Two motors lie in open-topped cradles in a toy car's chassis, and the battery must sit above them. One piece should hold the motors down and carry the battery. Datum: the chassis centre at axle height, z up.

- Motors: 15.5 mm wide, at x = ±11, upper flats at z = 6. Each has a 5 mm front boss in a 5.1 mm slot, open upward, in a side wall from y = 10.5 to 11.85 (the x = -11 motor at negative y).
- Side walls rise to z = 9.9, 21 mm apart.
- End bulkheads at x = ±18.9; motor wires, 0.7 mm thick, rise beside them.
- Central boss with its top at z = 2.4, for one 2 mm screw.
- Battery: soft pouch, 31.5 x 20 x 6 mm, 7 g, on 0.4 mm tape. Nothing hard may press into it.
- Falls of 0.85 m onto a hard floor.
- 200,000 a year.

A flat plate does most of the work: 34 x 20.9 x 1.2 mm in moulded ABS, resting on both motors' flats. Its ends stop 1.9 mm short of the bulkheads, which leaves the wires a way up.

At each motor's boss a tongue 4.9 mm wide fills the open slot. It reaches down to z = 2.55, just above the boss, so the motor cannot climb out, and up to 9.8 to close the side wall.

The single screw sits in a well that stands on the central boss. Its head lies below the plate's upper face, so the soft pouch rests on a flat surface and touches no metal.

Two stops, 2.5 mm high, stand 0.25 mm beyond the pouch's ends and keep it from sliding off its tape in a fall. All features run up or down from the plate, so a plain two-plate mould parted in the plate makes it.

The model, in build123d:

```python
"""Cell tray."""

import functools
import math
from build123d import *

WALL = 1.2
DRAFT = 0.6  # degrees, on bosses, ribs and bores
CLEAR_D = 2.2
HEAD_ROOM_D = 4.2
MODULE = 0.5
PINION_Z = 8
CROWN_Z = 36
MOTOR_X = MODULE * (PINION_Z + CROWN_Z) / 2
SIDE_Y = 10.5  # inner face of the chassis's side plates, where the motors seat
CASE_HALF = 11
CASE_T = 1
MOTOR_FLATS = 12
MOTOR_BOSS_D = 5
TRAY_Z, TRAY_HALF = MOTOR_FLATS / 2, 17
SIDES = (Rotation(0, 0, 0), Rotation(0, 0, 180))  # left, right


def peg(d, start, end, draft=DRAFT):
    """A boss or core pin along z, d across at its start and drafted toward its end."""
    length = abs(end - start)
    seat = Plane((0, 0, start), x_dir=(1, 0, 0), z_dir=(0, 0, end - start))
    return Solid.make_cone(d / 2, d / 2 - length * math.tan(math.radians(draft)), length, seat)


def rib(length, width, start, end, draft=DRAFT):
    """A block along z, length x width at its start and drafted toward its end."""
    less = 2 * abs(end - start) * math.tan(math.radians(draft))
    return Solid.make_loft([Wire.make_rect(length - d, width - d, Plane.XY.offset(z)) for d, z in ((0, start), (less, end))], True)


TRAY_SEAT_Z = 2.4  # the tray's screw well stands on the middle boss here


@functools.cache
def make_cell_tray():
    """Holds both motors down in their cradles, closes their slots and carries the cell."""
    top, middle = TRAY_Z + WALL, TRAY_Z + WALL / 2
    with BuildPart() as tray:
        with BuildSketch(Plane.XY.offset(TRAY_Z)):
            RectangleRounded(2 * TRAY_HALF, 2 * SIDE_Y - 0.1, 1)
        extrude(amount=WALL)
        for side in SIDES:
            with Locations(side):
                with Locations((MOTOR_X, SIDE_Y + WALL / 2)):
                    add([rib(MOTOR_BOSS_D - 0.1, WALL - 0.1, middle, MOTOR_BOSS_D / 2 + 0.05), rib(MOTOR_BOSS_D - 0.1, WALL - 0.1, middle, CASE_HALF - CASE_T - 0.2)])
                with Locations((MOTOR_X, SIDE_Y - 0.1, middle)):
                    Box(MOTOR_BOSS_D - 0.3, 0.8, WALL)
                with Locations((TRAY_HALF - 0.5, -4)):  # stops for the cell
                    add(rib(1, 7, top, top + 2.5))
        add(peg(HEAD_ROOM_D + 1.9, middle, TRAY_SEAT_Z))
        add(peg(HEAD_ROOM_D, top, TRAY_SEAT_Z + WALL), mode=Mode.SUBTRACT)
        Cylinder(CLEAR_D / 2, 20, mode=Mode.SUBTRACT)
    return tray.part


result = make_cell_tray()
```
